Two air channels cross the far cover of our rotary table, closed by a flat plate. One carries up to 1 MPa while the other is vented, and they swap at each swing. Your seal keeps them apart, and keeps the air from leaking out behind the plate.

Positions are seen from outside, from the middle of the cover's lower edge, across and up. Both channels are 3 mm wide, with bends of 6.6 mm centre-line radius:

- (28, 32.5) by (12.4, 13.5) to (-10, 13.5)
- (-28, 32.5) by (-20.6, 23.5) to (10, 23.5)

The plate has a 3 mm hole at both ends of each channel. The seat in the cover is 1.2 mm deep below the plate and will follow your outline with 0.1 mm of play. Stay within 4 mm of each channel's centre line, except between the two. Air with traces of grease, 5 to 50 °C; 3,000 a year.

Each channel needs its own closed loop, because its neighbour is always at the opposite pressure. I join the two loops with a 4.8 mm wide tie where they run parallel, 10 mm apart. That makes one piece to mould and lay in. The two channels turn at different places, so the shape also shows which way it goes.

Each loop has a wall 1.7 mm wide and follows the channel's edge, 6.4 mm across outside and 3 mm inside. The plate's holes therefore stay open.

Nitrile moulded in a two-plate mould fits air and grease at these temperatures, and gives a bent outline that a cord ring would not keep. The seal is 1.5 mm thick in a 1.2 mm seat, a squeeze of 20 per cent. Its edges are rounded to 0.6 mm, so the rubber presses on a narrow land and can spread sideways. A solid tie couldn't: across it, 6.9 mm² of rubber would have to go into 6 mm² of seat, 15 per cent too much, and the excess would push against the plate and bulge into the channels. The tie therefore has a 2 mm hole through its middle to take up that excess. Over the 3.6 mm between the loops, that leaves about 19 mm³ of rubber for 21.6 mm³ of seat.

CAD program (build123d, mm):

```python
"""Passage seal."""

import math
from build123d import *

BORE_Y, BORE_Z = 16.5, 18.5  # BORE_Y sets where the channels turn; BORE_Z is midway between their level runs
PASSAGE_Y = 28
PASSAGE_Z = 32.5
GASKET_T = 1.5
GASKET_W = 1.7
BEAD_R = 0.6
SEAT_PLAY = 0.1
KEYHOLE_ANGLE = math.degrees(math.atan2(PASSAGE_Z - BORE_Z, PASSAGE_Y - BORE_Y))
CHANNEL_RISE, CHANNEL_END, CHANNEL_W, TIE_W = 5, 10, 3, 5
TIE_HOLE_D = 2  # room for the tie's rubber to spread when squeezed
CHANNEL_SEAT_W = CHANNEL_W + 2 * (GASKET_W + SEAT_PLAY)
SIDES = (-1, 1)


def channel_route(side):
    """A channel's centre line, from its upper hole by the bend to its lower hole."""
    rise = -side * CHANNEL_RISE
    knee = BORE_Y + rise / math.tan(math.radians(KEYHOLE_ANGLE))
    return [(side * PASSAGE_Y, PASSAGE_Z), (side * knee, BORE_Z + rise), (-side * CHANNEL_END, BORE_Z + rise)]


def channel(side, width):
    with BuildSketch() as outline:
        with BuildLine() as route:
            FilletPolyline(*channel_route(side), radius=CHANNEL_SEAT_W)
        SlotArc(route.wire(), width)
    return outline.sketch


def channel_seat(grow=0.0):
    with BuildSketch() as outline:
        for side in SIDES:
            add(channel(side, CHANNEL_SEAT_W + 2 * grow))
        with Locations((0, BORE_Z)):
            Rectangle(TIE_W + 2 * grow, 2 * CHANNEL_RISE)
        fillet([v for v in outline.vertices() if abs(v.X) < TIE_W], 1 - grow)
    return outline.sketch


def beaded(outline):
    """A moulded seal of that outline, rounded into a cord so that it seals on a narrow land."""
    with BuildPart() as seal:
        with BuildSketch():
            add(outline)
        extrude(amount=GASKET_T)
        levels = seal.edges().group_by(Axis.Z)
        fillet(levels[0] + levels[-1], BEAD_R)
    return seal.part


with BuildSketch() as outline:
    add(channel_seat(-SEAT_PLAY))
    for side in SIDES:
        add(channel(side, CHANNEL_W), mode=Mode.SUBTRACT)
    with Locations((0, BORE_Z)):
        Circle(TIE_HOLE_D / 2, mode=Mode.SUBTRACT)

result = beaded(outline.sketch)
```
